Inside a robot's forearm, a hollow shaft takes the drive from the elbow to the wrist. Its two splined end pieces exist already, in mild steel. Each has a socket of 50.1 mm bore, 12 mm deep, and the floors of the two sockets are 667 mm apart. Design what joins them.

It turns at up to 1,810 rpm and passes 38 N m when the arm starts or stops. A second shaft of 20 mm runs through its middle at up to 3,500 rpm, with a coupling of 28 mm diameter near one end. The forearm's bore around it all is 134 mm. Twist should be negligible, as it shows up at the tool. The space is dry and closed. We build 300 robots a year.

Precision steel tube, 50 mm outside with a 3 mm wall, suits the sockets. It is sold to ±0.2 mm, though, and at 50.2 mm it would not enter their 50.1 mm, so an end that measures over 50 mm is skimmed to 50 mm over its last 15 mm. Sawn to 667 mm, the tube touches both floors, so its length sets their distance when they are welded on. S235 suits them and welds without preheating.

Torque hardly loads it: 38 N m gives about 4 MPa of shear and 0.07° of twist over the length. The wall is there for the weld, which would burn through a much thinner tube. The bore of 44 mm leaves 8 mm all round the 28 mm coupling.

Whirling is the other risk for a long shaft. Taken as simply supported over 667 mm, the tube's first critical speed is near 18,000 rpm, ten times the running speed. Apart from skimming an oversize end, nothing is turned or drilled on it.

The model, in build123d:

```python
"""Axis 5 drive tube. z runs along the forearm from the elbow's pivot, so the sockets' floors lie at 177 and 844."""

import math
from build123d import *

HOME = Location()
DRIVE_TUBE = (50, 3)
DRIVE_TUBE_SPAN = (177, 844)


def outline(*corners):
    """A face through corners (x, y), or (x, y, radius) where the corner is rounded."""
    ends = []
    for before, corner, after in zip(corners[-1:] + corners[:-1], corners, corners[1:] + corners[:1]):
        here = Vector(*corner[:2])
        if len(corner) < 3:
            ends.append((here,))
            continue
        back, on = (Vector(*before[:2]) - here).normalized(), (Vector(*after[:2]) - here).normalized()
        half, radius = math.acos(back.dot(on)) / 2, corner[2]
        reach = radius / math.tan(half)
        ends.append((here + back * reach, here + (back + on).normalized() * (radius / math.sin(half) - radius), here + on * reach))
    return joined(ends)


def joined(ends):
    """A face from corners (one point) and arcs (three points), with straight lines between them."""
    edges = []
    for this, following in zip(ends, ends[1:] + ends[:1]):
        if len(this) == 3:
            edges.append(Edge.make_three_point_arc(*this))
        if (this[-1] - following[0]).length > 1e-6:
            edges.append(Edge.make_line(this[-1], following[0]))
    return Face(Wire(edges))


def revolved(place, corners, mode=Mode.ADD):
    """An outline of corners (radius, z) revolved about a place's z."""
    add(place * Solid.revolve(Plane.XZ * outline(*corners), 360, Axis.Z), mode=mode)


def sleeve(bore, outside, z0, z1, mode=Mode.ADD):
    revolved(HOME, [(bore / 2, z0), (outside / 2, z0), (outside / 2, z1), (bore / 2, z1)], mode)


outside, wall = DRIVE_TUBE
with BuildPart() as tube:
    sleeve(outside - 2 * wall, outside, *DRIVE_TUBE_SPAN)

result = tube.part
```
